This piece joins a mower's drive wheel to its axle, in wet grass and mud, and passes 5 N m at peak while one wheel may carry the whole 107 N of weight. Measured outward from the bearing's inner ring, which it must clamp, the 12 mm axle has a flat 5 mm from its centre and ends at 15 mm with an M5 thread; a lip seal for a 16 mm shaft sits from 0.5 to 6.5, and the fixed housing ends at 8. The wheel's 3.5 mm web bears at 16 mm, with a 20.2 mm centre hole, three M5 x 10 screws on a 40 mm circle and free room 58 mm across behind it. An M5 x 12 screw with a 16 mm sealing washer holds the piece on, and 300,000 are needed a year.

Turning this from bar would cut most of it into chips and still leave the flatted bore to broach. Pressed and sintered stainless steel gives flange, sleeve and bore in one stroke, which pays at 300,000 a year.

The sleeve is 16 mm across and is itself the seal's running surface, so it is ground there. Pressed and sintered steel has open pores, through which water would seep past both the lip and the sealing washer, so the piece must be impregnated with resin before it is ground. A slim taper at its tip lets the lip slide on without folding.

The 54 mm flange starts at 9 mm, 1 mm clear of the housing. It is 7 mm thick, enough for the 6.5 mm of thread that the wheel screws reach, and each screw sees 5 N m / 20 mm / 3 = 83 N. A 20 mm spigot centres the wheel.

The bore is blind but for the screw's hole. Its 3.5 mm end wall stands 0.5 mm off the axle, so the screw pulls the sleeve hard against the bearing. The wall also gives the sealing washer a full face, which stops water creeping along the axle.

The model, in FreeCAD:

```python
"""Wheel hub. Its z runs outward along the axle from the middle of the mower; the face of the bearing's inner ring lies at z = 158."""

import math
import FreeCAD as App
import Part
from FreeCAD import Vector

LEAD_IN = 0.5
WEB_AT = 174
BEARING_AT = 142
BEARING_W = 8
AXLE_D = 12
AXLE_FLAT = 5
AXLE_COLLAR_D = 16
HUB_START = BEARING_AT + 2 * BEARING_W
HUB_D, HUB_T, HUB_SPIGOT_D, HUB_END, WHEEL_SCREW_R = 54, 7, 20, 177, 20
HUB_END_WALL, HUB_SCREW_HOLE = 3.5, 5.3  # a wall over the axle's end seats the whole face of the sealing washer
HUB_BORE_END = HUB_END - HUB_END_WALL
HUB_NOSE, HUB_NOSE_L = 0.4, 1.1  # a 20 degree lead for the lip seal


def polar(radius, angle):
    return radius * math.cos(math.radians(angle)), radius * math.sin(math.radians(angle))


def turned(points):
    """A section of (radius, z), revolved about z."""
    corners = [Vector(r, 0, z) for r, z in points]
    face = Part.Face(Part.makePolygon(corners + corners[:1]))
    return face.revolve(Vector(0, 0, 0), Vector(0, 0, 1), 360)


def rod(d, z0, z1, at=(0, 0)):
    return Part.makeCylinder(d / 2, z1 - z0, Vector(at[0], at[1], z0))


def countersink(d, z, size=LEAD_IN):
    """The lead-in of a bore whose mouth lies at z; the bore runs up from there."""
    return Part.makeCone(d / 2 + size, d / 2 - 1, size + 1, Vector(0, 0, z))


def flatted(d, flat, z0, z1):
    """A round shaft or bore with a flat on its +x side."""
    return rod(d, z0, z1).cut(Part.makeBox(d, 2 * d, z1 - z0 + 2, Vector(flat, -d, z0 - 1)))


def wheel_screws():
    return [polar(WHEEL_SCREW_R, 90 + 120 * k) for k in range(3)]


def hub_bore(start=HUB_START, end=HUB_BORE_END):
    return flatted(AXLE_D + 0.06, AXLE_FLAT + 0.03, start, end)


land = AXLE_COLLAR_D / 2
hub = turned([(0, HUB_START), (land - HUB_NOSE, HUB_START), (land, HUB_START + HUB_NOSE_L), (land, WEB_AT - HUB_T), (HUB_D / 2, WEB_AT - HUB_T), (HUB_D / 2, WEB_AT),
              (HUB_SPIGOT_D / 2, WEB_AT), (HUB_SPIGOT_D / 2, HUB_END), (0, HUB_END)])
hub = hub.cut(hub_bore())
hub = hub.cut(countersink(AXLE_D, HUB_START))
for at in wheel_screws():
    hub = hub.cut(rod(5, WEB_AT - HUB_T, WEB_AT, at))
hub = hub.cut(rod(HUB_SCREW_HOLE, HUB_BORE_END, HUB_END))

result = hub
Part.show(result)
```
